Inside a vacuum gauge, a sensing tube's tip drives a toothed sector through this part, at a rate of 20,000 gauges a year. It runs on two parallel rivets whose axes are 8.27 mm apart at rest. Each rivet has a shoulder of 1.96 mm diameter and 0.75 mm height under a 2.8 mm head. The sector's rivet is 3.5 mm from the sector's arbor, which is 1.6 mm thick and passes through the same plane. At full vacuum the tip moves about 1.5 mm, the sector turns 22.5° and 12:1 gearing turns the pointer 270° for 1 bar. A hairspring presses the two rivets lightly towards each other. The pointer is fitted last, at zero. Everything runs in glycol at -20 to +60 °C while a pump shakes the gauge, and the reading should be good to 0.05 bar.

Lost motion matters more than strength here, because the gearing magnifies it. I give each hole 0.04 mm of play so that it turns freely. Both together are 0.08 ÷ 3.5 = 1.3° at the sector, 16° at the pointer, or 0.06 bar. That would be too much, so the gauge relies on the hairspring to keep the play on one side. The hole centres are therefore 8.31 mm apart, 0.04 mm more than the rivets.

The link is blanked from 0.5 mm brass C260, and its 2 mm holes are then reamed, since a punched edge would not hold this fit. Under the rivet heads 0.25 mm stays free, so it cannot bind.

It is a plain strip 3.6 mm wide with round ends. That leaves 0.8 mm of metal around each hole and keeps it at least 0.8 mm from the sector's arbor throughout the stroke. A small error in length does no harm to the zero, which is set with the pointer.

The model, in FreeCAD:

```python
"""Link."""

from math import cos, radians, sin

import FreeCAD as App
import Part
from FreeCAD import Vector

TUBE_CENTRE, TUBE_R, TUBE_START, TUBE_ARC, TUBE_LEAD = Vector(0, 2.5, 0), 17, 245, 230, 2.5
EAR_HOLE = 3
MODULE, PINION_TEETH, RATIO, SECTOR_ANGLE, TAIL_L, TAIL_ANGLE = 0.15, 10, 12, -15, 3.5, -35
LINK_T = 0.5
LINK_W = 3.6
LINK_HOLE = 2
LINK_PLAY = 0.04


def polar(radius, angle):
    return Vector(radius * cos(radians(angle)), radius * sin(radians(angle)), 0)


TUBE_END = TUBE_START - TUBE_ARC
TUBE_TIP = TUBE_CENTRE + polar(TUBE_R, TUBE_END) + polar(TUBE_LEAD, TUBE_END - 90)
SECTOR_AT = polar(MODULE * PINION_TEETH * (RATIO + 1) / 2, SECTOR_ANGLE)
TIP_PIN, TAIL_PIN = TUBE_TIP + polar(EAR_HOLE, TUBE_END - 90), SECTOR_AT + polar(TAIL_L, TAIL_ANGLE)
LINK_L = (TAIL_PIN - TIP_PIN).Length + LINK_PLAY  # the hairspring has taken up the play when the pointer is fitted

x, r = LINK_L / 2, LINK_W / 2
outline = Part.Wire([
    Part.LineSegment(Vector(-x, -r, 0), Vector(x, -r, 0)).toShape(),
    Part.Arc(Vector(x, -r, 0), Vector(x + r, 0, 0), Vector(x, r, 0)).toShape(),
    Part.LineSegment(Vector(x, r, 0), Vector(-x, r, 0)).toShape(),
    Part.Arc(Vector(-x, r, 0), Vector(-x - r, 0, 0), Vector(-x, -r, 0)).toShape(),
])
link = Part.Face(outline).extrude(Vector(0, 0, LINK_T))
for hole_x in (-x, x):
    link = link.cut(Part.makeCylinder(LINK_HOLE / 2, LINK_T + 2, Vector(hole_x, 0, -1)))

result = link
Part.show(result)
```
